Outer half of a toy robot's left thigh. Datum: the hip axis at the seam with the inner half; x forward, y outward, z up (mm).

- Hip: a fixed 4 mm shaft along y, on which the leg swings ±10°. A 7 mm clip on it has its inner face at y = 15.
- Inner half: meets at y = 0, with a screw seat at x 12, z -11, y -3.
- Knee insert, rigid with the thigh: x -19.5 to 15, y ±13, top at z -27. Its web (y ±1) has screw sockets at x 7, z -40 and x -4, z -32.
- Shin top: z -61.
- Upright rod, 5.6 wide, centred on x -14, y 3.3 to 6.7; keep it in line near z -19 during assembly. Its upper eye, 8.6 across and y 1.2 to 8.8, turns on a fixed 4 mm shaft at x -14, z 0, which ends at y 10. As the leg swings, the rod slides up to 2.4 mm along the thigh and 0.2 mm across it.
- Knee cap, 24 across: back at y 23.4, centre z -54, 3 mm pegs at x ±5, z -48.5.
- Trim plate: 3 mm pegs at x 0, z -25 and -9.
- Load: 6 N of body weight, plus toy drop tests.
- 100,000 yearly.

This is a visible shell with many seats inside, so I mould it in ABS as one half shell: 1.8 mm wall, drafted from the seam.

The knee must not rock, so it is held at two heights: by the opening in the shell's floor and by a 1 mm bulkhead at z -29.5, some 24 mm higher. Two bosses reach in to y = 1 and clamp the knee's web; a third, at x 12, closes the top against the inner half.

At the hip an 11 mm boss stands out to y = 14.95, just short of the clip. Inside, a post carries the 4.2 mm bore back to y = 6, which gives about 9 mm of bearing on the shaft. Its inner end is chamfered to lead the shaft in. The post is 8 mm across, so that it runs into the boss's wall all round: at 7.2 mm it would leave a slit there, 0.05 to 0.17 mm wide and up to 1.7 mm deep, and no mould steel stands that thin. This makes the boss about 3.5 mm thick round the bore, nearly twice the shell's wall, so it may sink a little there, behind the trim plate.

A forked rib at z -19 leaves the rod a few tenths of a millimetre on each side and has a flared mouth. A flat pad takes the knee cap, and the trim's pegs enter 3.1 mm holes.

The model, in CadQuery:

```python
"""Left thigh outer. Z is measured from the ground, so the hip axis lies at z = 172."""

import math
import cadquery as cq

HIP_Z = 172
LEG_X, FOOT_X = 48, 53  # seams of the leg and of the foot
ROD_OFFSET = 14  # the parallel rod's pivots behind hip and ankle
WALL = 1.8
DRAFT, SHELL_DRAFT, PIN_DRAFT, PILOT_DRAFT = 1.0, 1.5, 0.7, 0.55
PIN_REACH = 10  # the longest core pin, in diameters
PAST = 1.5  # bodies reach this far over the parting before they are trimmed
FAR = 400
THIGH = ((117, -23, 21, 26, 20, 3.4), (121, -26, 24, 29, 23, 3.4), (121, -26, 24, 29, 23, 3.4), (135, -27, 25, 29, 22.5, 3.4), (150, -27.5, 25, 28.5, 19, 3.4), (170, -26, 22, 27, 14.5, 3.4),
         (181, -21.5, 17, 25, 12, 3.2), (187, -14, 11.5, 22, 9.5, 3), (190, -6, 5, 18, 6, 2.8))
PILOT_D, BOSS_D = 2.05, 5.5
PEG = 3
THIGH_SCREWS = ((12, 161, -3),)  # and two through the knee
HIP_SHAFT_D = 4
CLIP_Y = 15
ROD_W = 5.6
ROD_GUIDE_Z = 153
THIGH_PEGS = ((0, 147), (0, 163))
KNEE_X, KNEE_HALF, KNEE_WEB, KNEE_PEGS = (-19.5, 15), 13, 2, ((-5, 123.5), (5, 123.5))
KNEE_MIDDLE, KNEE_REACH, KNEE_SEAT, KNEE_SCREWS = 114, 31, 28.5, ((7, 18), (-4, 26))  # its end, second seat and screws, up from its middle
KNEE_FACE = 23.4


def tan(degrees):
    return math.tan(math.radians(degrees))


def prism(x0, x1, z0, z1, start, end, draft, grow=0.0):
    """A rectangle drawn out from start to end, narrowing by the draft angle (widening, if that is negative)."""
    w, h = x1 - x0 + 2 * grow, z1 - z0 + 2 * grow
    shrink = 2 * tan(draft) * (end - start)
    return (
        cq.Workplane("XZ", origin=((x0 + x1) / 2, start, (z0 + z1) / 2))
        .rect(w, h)
        .workplane(offset=start - end)
        .rect(w - shrink, h - shrink)
        .loft(ruled=True)
    )


def rod(at, d, start, end, draft=0.0):
    """A round post of diameter d at start, narrowing towards end by the draft angle."""
    seam = (math.cos(math.radians(37)), 0, math.sin(math.radians(37)))
    plane = cq.Plane(origin=(at[0], start, at[1]), xDir=seam, normal=(0, 1, 0))
    length = end - start
    if draft:
        post = cq.Solid.makeCone(d / 2, d / 2 - tan(draft) * length, length)
    else:
        post = cq.Solid.makeCylinder(d / 2, length)
    return cq.Workplane(obj=post.moved(cq.Location(plane)))


def row_at(rows, z):
    """The row at any height, on curves that pass through the given rows and never overshoot them."""
    z = min(max(z, rows[0][0]), rows[-1][0])
    k = next(i for i in range(len(rows) - 1) if rows[i + 1][0] >= z and rows[i + 1][0] > rows[i][0])
    h = rows[k + 1][0] - rows[k][0]
    t = (z - rows[k][0]) / h

    def rate(i, c):
        if 0 <= i < len(rows) - 1 and rows[i + 1][0] > rows[i][0]:
            return (rows[i + 1][c] - rows[i][c]) / (rows[i + 1][0] - rows[i][0])
        return None

    def blend(p, q):
        if p is None:
            return q
        if q is None:
            return p
        return 2 * p * q / (p + q) if p * q > 0 else 0

    return [
        (1 + 2 * t) * (1 - t) ** 2 * rows[k][c]
        + t * (1 - t) ** 2 * h * blend(rate(k - 1, c), rate(k, c))
        + t * t * (3 - 2 * t) * rows[k + 1][c]
        + t * t * (t - 1) * h * blend(rate(k, c), rate(k + 1, c))
        for c in range(1, len(rows[0]))
    ]


def row_inside(rows, z, inset):
    """The row of the surface that lies inset inside the skin."""
    near = [(row_at(rows, z + inset * math.sin(k * math.pi / 24)), inset * math.cos(k * math.pi / 24)) for k in range(-12, 13)]
    return [
        -min(-r[0] - d for r, d in near),
        *(min(r[c] - d for r, d in near) for c in (1, 2, 3)),
        row_at(rows, z)[4],
    ]


def quarter(t, n):
    """A quarter section of fullness n (2 an ellipse, 5 nearly square) from the parting (1, 0) to the crown (0, 1)."""
    k = (8 * 2 ** (-1 / n) - 4) / 3

    def ease(s):
        return (1 - s) ** 3 + 3 * s * (1 - s) ** 2 + 3 * s * s * (1 - s) * k

    return ease(t), ease(1 - t)


def across(row, t, past, draft):
    """The point of a section at t, from -1 at x0 over the crown to 1 at x1: x, and the height over the parting."""
    depth, half_width = row[3] + past, (row[1] - row[0]) / 2 + tan(draft) * past
    u, v = quarter(1 - abs(t), row[4])
    return (row[0] + row[1]) / 2 + math.copysign(u, t) * (half_width - tan(draft) * depth * v), depth * v - past


def section(row, z, lean, past, draft):
    def spot(t):
        x, y = across(row, t, past, draft)
        return cq.Vector(x, y, z + lean * y)

    ends = [(spot(-1 + 1e-4) - spot(-1)) * 2500, (spot(1) - spot(1 - 1e-4)) * 2500]
    arch = cq.Edge.makeSpline([spot(k / 4) for k in range(-4, 5)], tangents=ends, parameters=list(range(9)), scale=False)
    return cq.Wire.assembleEdges([arch, cq.Edge.makeLine(arch.endPoint(), arch.startPoint())])


def skin(rows, inset=0.0):
    """A smooth solid through the rows, with draft on its rim and flat ends."""
    low, high = rows[0][0] + inset, rows[-1][0] - inset
    breaks = [low, *(a[0] for a, b in zip(rows, rows[1:]) if a == b and low + 1 < a[0] < high - 1), high]
    faces = []
    for z0, z1 in zip(breaks, breaks[1:]):
        fine = [z0 + (z1 - z0) * k / 100 for k in range(101)]
        sizes, run = [row_inside(rows, z, inset) for z in fine], [0]
        for a, b in zip(sizes, sizes[1:]):
            run.append(run[-1] + math.hypot(fine[1] - z0, max(abs(p - q) for p, q in zip(a[:4], b[:4]))))
        count, wires = min(max(round(run[-1] / 6), 3), 14), []
        for i in range(count + 1):
            k = min(range(101), key=lambda j: abs(run[j] - run[-1] * i / count))
            lean = tan(DRAFT) * (1 - 2 * (fine[k] - low) / (high - low))
            wires.append(section(sizes[k], fine[k], lean, PAST + inset / 4, SHELL_DRAFT))
        piece = sorted(cq.Solid.makeLoft(wires).Faces(), key=lambda f: f.Center().z)
        faces += piece[int(z0 != low):len(piece) - int(z1 != high)]
    return cq.Solid.makeSolid(cq.Shell.makeShell(faces)).fix()


def surface_y(body, x, z):
    """The y at which a line along the pull leaves a body."""
    line = cq.Edge.makeLine(cq.Vector(x, 0, z), cq.Vector(x, 60, z))
    return max(v.Y for v in line.intersect(body).Vertices())


def knee_pad(inset):
    """An outline raised from behind the parting to the knee's face; it has its true size at the height 20."""
    wires = []
    for y in (-PAST - inset / 4, KNEE_FACE - inset):
        grow = tan(DRAFT) * (20 - y) - inset * math.hypot(1, tan(DRAFT))
        x, z0, z1, r = 9.5 + grow, 120.5 - grow, 128.5 + grow, 4 + grow
        wires.append(
            cq.Workplane("XZ", origin=(0, y, 0))
            .moveTo(-x, z0)
            .lineTo(x, z0)
            .lineTo(x, z1 - r)
            .tangentArcPoint((x - r, z1), relative=False)
            .lineTo(r - x, z1)
            .tangentArcPoint((-x, z1 - r), relative=False)
            .close()
            .val()
        )
    return cq.Workplane(obj=cq.Solid.makeLoft(wires, True))


def thigh_form(body, inset):
    hip_boss = rod((0, HIP_Z), 12 - 2 * inset, 5, CLIP_Y - 0.05 - inset, 3)
    return cq.Workplane(obj=body).union(knee_pad(inset)).union(hip_boss)


def knee_seat():
    """The knee's room in the thigh, with the knee's own draft."""
    return prism(*KNEE_X, KNEE_MIDDLE - 1, KNEE_MIDDLE + KNEE_REACH + 1, -3, KNEE_HALF + 0.05, PIN_DRAFT, 0.05 + (KNEE_HALF + 3) * tan(PIN_DRAFT))


def rib(x0, x1, z0, z1, start=0.0, end=50.0):
    """A rib that thickens from its edge at start towards the wall."""
    return prism(x0, x1, z0, z1, start, end, -PIN_DRAFT)


def bulkhead():
    """The knee's second seat; the first is the shell's floor."""
    z = KNEE_MIDDLE + KNEE_SEAT
    return rib(-35, 35, z - 0.5, z + 0.5, 0.3).cut(knee_seat())


def rod_guide():
    """A fork that holds the rod's upper eye in line while the leg is pushed on."""
    x, y, half = 0.1 - ROD_OFFSET, FOOT_X - LEG_X, ROD_W / 2 + 0.35
    gap = [(x - half - 1.5, -1), (x + half + 1.5, -1), (x + half, 2), (x + half - 0.1, y + 2.4), (x - half + 0.1, y + 2.4), (x - half, 2)]
    return rib(-35, x + half + 3, ROD_GUIDE_Z - 0.5, ROD_GUIDE_Z + 0.5, 0.5).cut(
        cq.Workplane("XY", origin=(0, 0, ROD_GUIDE_Z - 2)).polyline(gap).close().extrude(4)
    )


def make_left_thigh_outer():
    screws = [*THIGH_SCREWS, *((x, KNEE_MIDDLE + z, KNEE_WEB / 2) for x, z in KNEE_SCREWS)]
    outer_skin, inner_skin = skin(THIGH), skin(THIGH, WALL)
    half_space = cq.Workplane("XY").box(2 * FAR, FAR, 2 * FAR, centered=(True, False, True))

    # the shell, trimmed at the parting
    part = (
        thigh_form(outer_skin, 0)
        .cut(thigh_form(inner_skin, WALL))
        .cut(half_space.translate((0, -FAR, 0)))
        .cut(knee_seat())
    )

    # Bosses and ribs, cut off inside the wall.
    outside = half_space.translate((0, 0.2, 0)).cut(thigh_form(skin(THIGH, WALL / 2), WALL / 2))
    inner = [rod((x, z), BOSS_D, y, 55, -PIN_DRAFT) for x, z, y in screws]
    inner += [rod_guide(), bulkhead()]
    inner.append(rod((0, HIP_Z), HIP_SHAFT_D + 4, 6, 30, -DRAFT))  # fills the hip boss, so that no slit is left round it
    for solid in inner:
        part = part.union(solid.cut(outside))

    # the hip shaft's hole with its lead-in, and the holes for the pegs
    holes = [rod((0, HIP_Z), HIP_SHAFT_D + 0.2, -30, 30), rod((0, HIP_Z), HIP_SHAFT_D + 2, 5.5, 6.5, 45)]
    holes += [rod(spot, PEG + 0.1, KNEE_FACE - 4, 40) for spot in KNEE_PEGS]
    for spot in THIGH_PEGS:
        y = surface_y(outer_skin, *spot)
        holes.append(rod(spot, PEG + 0.1, y - 4, y + 3))

    # Pilots core the bosses down to the wall, so that these leave no sink marks.
    for x, z, y in screws:
        reach = min(surface_y(inner_skin, x, z) - y - 0.3, PIN_REACH * PILOT_D)
        holes.append(rod((x, z), PILOT_D, y - 0.2, y + reach, PILOT_DRAFT))

    for hole in holes:
        part = part.cut(hole)
    return part


result = make_left_thigh_outer()
```
